- Carries two small light sensors out beside a field robot, one facing the sky and one the crop.
- Datum: the end of the cross rail it rests on; + is outward.
- Rail: 30 mm wide, slot 8 along the middle of its top face, with M6 slot nuts at -25 and -43 mm.
- Radio node: lies flat over those nuts, with M4 screws at -13 and -55 mm.
- Sky sensor: stands on top at +150 mm. Crop sensor: hangs below at +112 mm. Each is 38 mm across, 34 mm at the foot, with an M5 thread there.
- Two 3 mm leads run back along it.
- Load: about 0.1 kg each; a knock of 50 N at the tip, up or down.
- Outdoors, and it must not glint.
- 10 a year.

A flat bar does the job: 250 x 30 x 5 mm in 6061-T6, cut by laser and as wide as the rail. It reaches 185 mm beyond the rail's end.

The radio node lies over the fixing screws, so these are M6 countersunk and end flush. The node's own M4 screws go into threads in the bar. Each light sensor needs only a 5.5 mm hole, with its screw coming from the opposite face. The two stand 38 mm apart, so neither covers the other's screw.

A knock from below is worst. It bends the bar at the outer countersink: 50 N x 210 mm = 10.5 N m. With 13.8 mm of the width counted as lost, that gives about 155 MPa, below the alloy's yield. The edges are tumbled so that they don't cut the leads, and the bar is anodised black against glare.

The part in CadQuery (millimetres):

```python
"""Boom. x = 0 is the bar's middle, 60 mm beyond the rail's end, and +x points inward, against the brief's +; z = 0 lies on the rail.
BOOM_X, SKY_X, CANOPY_X and NODE_X are measured from the robot's middle, where the rail ends at -750."""

import cadquery as cq

CLEAR = {3: 3.4, 4: 4.5, 5: 5.5, 6: 6.6, 8: 9, 10: 11, 12: 13}
SUNK = {4: 9.2, 6: 13.8}  # countersinks for ISO 10642 heads
PROFILE = 30
BOOM_X, BOOM_L, BOOM_T, SKY_X, CANOPY_X, NODE_X = -810, 250, 5, -900, -862, -716
BOOM_SCREW = 9
NODE_SCREW = 21

BOOM_SCREWS, NODE_SCREWS = ([(NODE_X + s * half - BOOM_X, 0) for s in (-1, 1)] for half in (BOOM_SCREW, NODE_SCREW))


def boom_blank():
    return (
        cq.Workplane("XY")
        .box(BOOM_L, PROFILE, BOOM_T, centered=(True, True, False))
        .edges("|Z")
        .fillet(4)
        .faces(">Z")
        .workplane(origin=(0, 0, BOOM_T))
        .pushPoints([(x - BOOM_X, 0) for x in (SKY_X, CANOPY_X)])
        .hole(CLEAR[5])
    )


boom = (
    boom_blank()
    .faces(">Z")
    .workplane(origin=(0, 0, BOOM_T))
    .pushPoints(BOOM_SCREWS)
    .cskHole(CLEAR[6], SUNK[6], 90)
    .pushPoints(NODE_SCREWS)
    .hole(4)
)

result = boom
```
